Behind the window of an outdoor flowmeter sits a round display board. It needs a cover plate that frames the display and hides the electronics. With x to the right and y up from the display's centre, in mm:

- The display module is 48 x 32; the part to be seen is 42 x 26.
- Four M3 screws at (±31.5, 8) and (±27, -18.5) hold the plate on spacers. The module's front is 0.2 behind the spacers' ends.
- Three keys, at (0, -31.5) and (±10.8, -29.6), are pressed with a thin tool.

A ring with a 77 mm bore surrounds the plate. The window glass is 5.1 mm in front of the spacers, and the screw heads are 2.4 mm high. The room is sealed and dry. Volume: 3,000 a year.

This is a flat disc with holes, so I cut it from 1 mm polycarbonate sheet with a steel-rule die, in one stroke and with a cheap tool. Polycarbonate is tough enough not to crack at the screws, and it insulates if it touches the board.

The diameter is 75 mm, which leaves 1 mm all round inside the ring. The thickness leaves 5.1 - 1 - 2.4 = 1.7 mm between screw heads and glass.

The 42 x 26 mm opening covers the module's edge by 3 mm on every side. The screw holes are 3.2 mm. The key holes are 4 mm, enough for a thin tool. The narrowest web, between a lower screw hole and the rim, is 3.2 mm, wide enough to cut cleanly.

The part in OpenSCAD (millimetres):

```openscad
// Faceplate.

$fn = 192;

POSTS = [for (p = [[31.5, 8], [27, -18.5]], side = [-1, 1]) [side * p[0], p[1]]];
BOARD_D = 75;
BOARD_HOLE = 3.2;
VIEW = [42, 26];
FACE_T = 1;
KEYS = [for (a = [-20, 0, 20]) [31.5 * sin(a), -31.5 * cos(a)]];  // pressed with the front cover off
KEY_HOLE = 4;

module round_board(thickness) {
    linear_extrude(thickness)
        difference() {
            circle(d = BOARD_D);
            for (p = POSTS)
                translate(p) circle(d = BOARD_HOLE);
        }
}

difference() {
    round_board(thickness = FACE_T);
    cube([VIEW[0], VIEW[1], 3 * FACE_T], center = true);
    for (p = KEYS)
        translate(p) cylinder(d = KEY_HOLE, h = 3 * FACE_T, center = true);
}
```
